- Last gear of a linear actuator's drive; it turns the lead screw.
- Datum: rear face of the screw's ball bearing, z rearward.
- Screw journal: 6 mm across, with a flat 0.5 mm deep, to z 21. An M5 tail goes on to z 26.3 for a nut 2.5 mm high.
- The nut's clamping force must reach the bearing's inner ring, 6 x 8.5 mm. The outer ring mustn't be touched.
- A plastic bush, bore 8 mm, stands from z 2.2 to 10.2 and takes the side load.
- Driving pinion: glass-filled nylon, module 0.6, 12 teeth, 20°, shift +0.3, centre distance 13.5 mm, teeth from z 16.2 to 23.5.
- Free radius at the teeth: 10.8 mm. Cover at z 26.7.
- At stall: 0.68 Nm, and 860 N of pull through the clamped stack.
- 5,000 a year, greased.

This piece is gear, journal and spacer at once, so it has to be metal: plastic would creep under the nut and loosen the bearing. I turn it from free-cutting brass, broach the bore and hob the teeth.

The centre distance gives 33 teeth with a shift of -0.3. The tip radius is 10.3 mm, inside the free room. The teeth are 6.5 mm wide and lie wholly within the pinion's.

The hub is 16.7 mm long, so it reaches the bearing while the teeth line up with the pinion. At 7.97 mm across it runs in the bush with 0.03 mm play and touches only the inner ring. It carries the full pull: 860 N on about 22 mm² is 39 MPa.

A D-shaped bore takes the torque on the screw's flat, with 0.03 mm play. Over 21 mm of length the edge pressure at stall is 3 x 680 / (21 x 1.66²) = 35 MPa, so no key is needed.

CAD program (CadQuery, mm):

```python
"""Output gear. Its hub runs in the tail bush and clamps the bearing's inner ring; a D-shaped bore drives the screw.

Here z = 0 is the front face of the teeth, which is z 16.7 from the bearing's rear face; z points rearward.
"""

import cadquery as cq
from math import acos, cos, pi, radians, sin, sqrt, tan

TUBE_L = 72
CAP_X = -TUBE_L  # inner face of the front cap
POCKET_H = 2.3
SHIFT, BACKLASH, PRESSURE_ANGLE = 0.3, 0.06, 20
WHEELS = [(0.5, 34, -SHIFT), (0.5, 35, -SHIFT), (0.6, 33, -SHIFT)]
OUTPUT_X, OUTPUT_W = 17, 6.5
TAIL_BUSH_BORE = 8
HUB_PLAY = 0.03
STROKE = 25  # from one switch point to the other
COAST, SPARE = 0.7, 0.8  # on until the motor has stopped, and from there to the buffer
TRAVEL = STROKE + 2 * COAST
BUFFER_T = 2
NUT_L = 31
NUT_X = CAP_X - POCKET_H + BUFFER_T + SPARE + TRAVEL  # front face, with the rod in
HUB_X = NUT_X + NUT_L + BUFFER_T + SPARE
BEARING_BORE = 6
BEARING_W = 9
CLIP_GROOVE_W = 1.1
CLIP_EDGE = 1.5
BEARING_X = HUB_X + CLIP_EDGE + CLIP_GROOVE_W
SEAT_X = BEARING_X + BEARING_W
OUTPUT_HUB_L = OUTPUT_X - SEAT_X
FLAT_DEPTH = 0.5
GEAR_PLAY = 0.03


def polar(radius, angle):
    return radius * cos(angle), radius * sin(angle)


def tip_radius(module, count, shift):
    return module * (count / 2 + 1 + shift)


def teeth(module, count, shift):
    """Involute outline with a tooth on +x."""
    alpha, tip = radians(PRESSURE_ANGLE), tip_radius(module, count, shift)
    root, base = tip - 2.25 * module, module * count / 2 * cos(alpha)
    thick = (pi / 2 + 2 * shift * tan(alpha) - BACKLASH / module) / count + tan(alpha) - alpha
    radii = [root + (tip - root) * i / 6 for i in range(7)]
    flank = [(r, thick - tan(roll) + roll) for r in radii for roll in [acos(min(1, base / r))]]
    outline = cq.Workplane("XY").moveTo(*polar(root, -flank[0][1]))
    for i in range(count):
        middle, pitch = 2 * pi * i / count, 2 * pi / count
        rise = [polar(r, middle - half) for r, half in flank]
        fall = [polar(r, middle + half) for r, half in reversed(flank)]
        outline = (
            outline.spline(rise[1:], includeCurrent=True)
            .threePointArc(polar(tip, middle), fall[0])
            .spline(fall[1:], includeCurrent=True)
            .threePointArc(polar(root, middle + pitch / 2), polar(root, middle + pitch - flank[0][1]))
        )
    return outline.close()


def d_bore():
    radius = BEARING_BORE / 2 + GEAR_PLAY / 2
    flat = BEARING_BORE / 2 - FLAT_DEPTH + GEAR_PLAY
    half = sqrt(radius**2 - flat**2)
    return cq.Workplane("XY").moveTo(flat, -half).threePointArc((-radius, 0), (flat, half)).close()


hub = cq.Workplane("XY").circle((TAIL_BUSH_BORE - HUB_PLAY) / 2).extrude(-OUTPUT_HUB_L)

gear = (
    teeth(*WHEELS[2])
    .extrude(OUTPUT_W)
    .union(hub)
    .cut(d_bore().extrude(OUTPUT_HUB_L + OUTPUT_W, both=True))
)

result = gear
```
